The lid closes a microscope's fluorescence illuminator and carries the viewing head. Datum: x = y = 0 on the viewing axis, z = 0 on the horizontal light path, y rearwards.

- Body rim: z = 26, half-width 77 mm from y = -59 to 46, then 66 mm to y = 286. Four M6 screws at x = ±39, y = 86 and 205.
- Head: seat at z = 39, about 40 N. Round dovetail, 40 mm neck, 30 degree flank, 9 mm deep, for a foot 46 mm across. It enters 3 mm forward; an M4 screw at z = 34.5 pushes it back.
- Filter turret's bridge: 132 x 21 mm, from y = -59 to -38, top at z = 30, M4 screws at (±42, -53). Sprung 4 mm detent ball at (60, -45); screw access at (0, -73.5). Its wheel, 145 mm across about (0, -45), turns under the lid's front, with its top at z = 25.5.
- Iris sliders at y = 138 and 179: stop their ends at x = -14.6 and steady the mounts 4.1 to 8.1 mm in front.
- Filter sliders at y = 228, 243, 258: a catch at x = -39 to -36, down to z = 9.5.
- 400 a year, painted.

This is a shallow tray over 400 mm long with ribs and bosses on one side, needed 400 times a year. I have it investment cast in A356: the ribs can stand without draft, and the wax tool costs far less than a die. The roof is 4 mm and most of the wall 3.5 mm. The shoulders beside the turret are solid, 9.5 mm wide, more at their front corners, and 7 mm high, so the foundry has to feed them, and also the roof round the axis and over the bridge, which is 9 mm thick. The dovetail, holes and seats are machined. So are the rib faces beside the iris mounts: they leave 0.2 mm on each side, and a casting true to 0.5% can stray 0.9 mm at y = 179.

The metal is solid round the axis, 62 mm across from z = 30 up, to hold the dovetail. The entry bore, 46.5 mm, is offset 3 mm forward, so nearly all of the rear flank stays and the head is pushed under it. A 5 mm groove in the top gives the key a straight run to the clamp screw.

The bridge bolts to a pad at z = 30, so the turret hangs from the lid and can be fitted on the bench. Screw heads sink into the top. Inside, short ribs reach down to stop the iris sliders and steady their mounts, and one long rib catches all three filter sliders.

CAD program (build123d, mm):

```python
"""Illuminator lid."""

from math import atan2, cos, degrees, radians, sin, sqrt, tan
from build123d import *

Y = Vector(0, 1, 0)
Z = Vector(0, 0, 1)
ADD = Mode.ADD
CUT = Mode.SUBTRACT
ARC = "arc"
COARSE = {2: 0.4, 3: 0.5, 4: 0.7, 5: 0.8, 6: 1}
DOVETAIL = tan(radians(30))
IRIS_PIN, IRIS_SWING = 15, 80
MOUNT_NECK, MOUNT_CONE, MOUNT_SCREW, MOUNT_ENTRY = 40, 6, -4.5, 3
BALL_LIFT = sqrt(2**2 - 1.5**2)  # a 4 mm ball in a 3 mm seat
EPI_RIM = 26
EPI_TOP = 39
EPI_HALF, DUCT_HALF, EPI_SEAM, EPI_REAR = 77, 66, -59, 286
CUBE_R, CUBE_DETENT, CUBE_SCREW = 45, 60, 28.5
LID_SCREWS, BRIDGE_SCREWS = [(x, y) for x in (-39, 39) for y in (86, 205)], [(-42, -53), (42, -53)]
STOP_SLIDERS = (138, 179)
ND_SLIDERS = (228, 243, 258)
STOP_TRAVEL = 2 * IRIS_PIN * sin(radians(IRIS_SWING / 2))


def polar(r, angle, centre=(0, 0)):
    return centre[0] + r * cos(radians(angle)), centre[1] + r * sin(radians(angle))


def across(axis, level):
    """The sketch plane across an axis: (y, z) across X, (x, z) across Y, (x, y) across Z."""
    return Plane.YZ.offset(level) if axis.X else Plane.XZ.offset(-level) if axis.Y else Plane.XY.offset(level)


def on(axis, level, *points):
    return [across(axis, level).from_local_coords(tuple(p)) for p in points]


def mirrored(*points):
    """A right half outline and its mirror image."""
    return [*points, *[(-u, *rest) for u, *rest in points[::-1] if u]]


def outline(*points):
    """A face through (u, v); (u, v, r) rounds the corner, (u, v, ARC) lies on an arc."""
    spots, edges = [Vector(p[:2]) for p in points], []
    for k, p in enumerate(points):
        after = (k + 1) % len(points)
        if ARC in p:
            edges.append(Edge.make_three_point_arc(spots[k - 1], spots[k], spots[after]))
        elif ARC not in points[after]:
            edges.append(Edge.make_line(spots[k], spots[after]))
    face = Face(Wire(edges))
    for p, spot in zip(points, spots):
        if p[2:] and p[2] not in (0, ARC):
            face = face.fillet_2d(p[2], [face.vertices().sort_by_distance(spot)[0]])
    return face


def disc(d, centre=(0, 0)):
    return Pos(*centre) * Face(Wire.make_circle(d / 2))


def rect(u0, u1, v0, v1, r=0):
    return outline((u0, v0, r), (u1, v0, r), (u1, v1, r), (u0, v1, r))


def slot(a, b, width):
    way, r = degrees(atan2(b[1] - a[1], b[0] - a[0])), width / 2
    return outline(polar(r, way - 90, b), (*polar(r, way, b), ARC), polar(r, way + 90, b),
                   polar(r, way + 90, a), (*polar(-r, way, a), ARC), polar(r, way - 90, a))


def prism(axis, a, b, *faces, mode=ADD, taper=0):
    """Extrudes sketch faces along an axis from a to b."""
    way = axis * (1 if b > a else -1)
    faces = [across(axis, a) * f for f in faces]
    extrude([f if f.normal_at().dot(way) > 0 else -f for f in faces], abs(b - a), taper=taper, mode=mode)


def block(x0, x1, y0, y1, z0, z1, mode=ADD, r=0):
    prism(Z, z0, z1, rect(x0, x1, y0, y1, r), mode=mode)


def hole(d, depth, along, places, kind="drill", pitch=0):
    """Holes that are drilled, sunk, dovetailed, reamed, bored, flat-bottomed or tapped; a tap's pilot goes three pitches further."""
    sizes = [(d, depth), (d - pitch, depth + 3 * pitch)] if pitch else [(d, depth)]
    for size, length in sizes:
        add([Solid.make_cylinder(size / 2, length, Plane(p, z_dir=along)) for p in places], mode=CUT)
    if kind == "sunk":
        add([Solid.make_cone(d, d / 2, d / 2, Plane(p, z_dir=along)) for p in places], mode=CUT)
    if kind == "dovetail":
        add([Solid.make_cone(d / 2 + MOUNT_CONE * DOVETAIL, d / 2, MOUNT_CONE, Plane(p, z_dir=along)) for p in places], mode=CUT)


def tapped(d, depth, along, places, pitch=None):
    hole(d, depth, along, places, "tap", pitch or COARSE[d])


def drum(inset=0, front=EPI_SEAM, r=0):
    return outline(*mirrored((EPI_HALF - inset, front, r), (EPI_HALF - inset, 46 - inset, 35 - inset)))


with BuildPart() as p:
    crown = lambda i: outline(*mirrored((0, i - 118, ARC), (71 - i, -62), (71 - i, 20), (DUCT_HALF - i, 40), (DUCT_HALF - i, EPI_REAR - i, 4)))
    prism(Z, EPI_RIM, EPI_TOP, crown(0))
    fillet(p.edges().group_by(Axis.Z)[-1], 3)
    with BuildPart() as shoulders:
        prism(Z, EPI_RIM, EPI_RIM + 7, drum(front=-77, r=3))
        fillet(shoulders.edges().group_by(Axis.Z)[-1], 2)
    with BuildPart(mode=CUT):
        prism(Z, EPI_RIM, EPI_TOP - 4, crown(3.5))
        prism(Z, EPI_RIM + 4, EPI_TOP, disc(62), rect(-70, 70, -61, -37), rect(-7, 7, -120, 0), mode=CUT)
        prism(Z, EPI_RIM, EPI_TOP, *[disc(19, c) for c in LID_SCREWS], mode=CUT)
    hole(MOUNT_NECK, 9, Z, [(0, 0, EPI_TOP - 9)], "dovetail")  # the head drops in forward, and its screw pushes it back under this flank
    hole(46.5, 9, Z, [(0, -MOUNT_ENTRY, EPI_TOP - 9)])
    prism(Y, -120, -40, slot((0, EPI_TOP + MOUNT_SCREW), (0, 50), 5), mode=CUT)  # the key's way to the head's clamp screw
    prism(Z, EPI_TOP - 8, EPI_TOP, *[disc(13, c) for c in LID_SCREWS], mode=CUT)
    prism(Z, EPI_TOP - 5, EPI_TOP, *[disc(11, c) for c in BRIDGE_SCREWS], mode=CUT)
    prism(Z, EPI_TOP - 0.8, EPI_TOP, *[slot((x, 236 + x * x / 70), (x, 290), 4) for x in range(-28, 29, 7)],
          *[disc(13, (x, 268)) for x in (-44, 44)], mode=CUT)
    prism(Z, 17, EPI_TOP - 3, *[rect(-20, -5 - STOP_TRAVEL / 2, y - 3.9, y + 1.5) for y in STOP_SLIDERS])  # slider stops
    prism(Z, 19.5, EPI_TOP - 3, *[rect(-10, 10, y - 12, y - 8.3) for y in STOP_SLIDERS])  # they keep the stops' mounts upright
    block(-39, -36, ND_SLIDERS[0] - 4, ND_SLIDERS[-1] + 4, 9.5, EPI_TOP - 3)
    hole(4.1, 5.5 + BALL_LIFT, Z, [(CUBE_DETENT, -CUBE_R, EPI_RIM + 4)], "flat")
    hole(3.4, 3, Z, [(0, -CUBE_R - CUBE_SCREW, EPI_RIM + 4)])  # the key's way to the front cube's screw
    hole(6.6, 5, Z, on(Z, EPI_RIM, *LID_SCREWS))
    hole(4.5, 4, Z, on(Z, EPI_RIM + 4, *BRIDGE_SCREWS))
    tapped(4, 18, Y, [(0, -40, EPI_TOP + MOUNT_SCREW)])

result = p.part
```
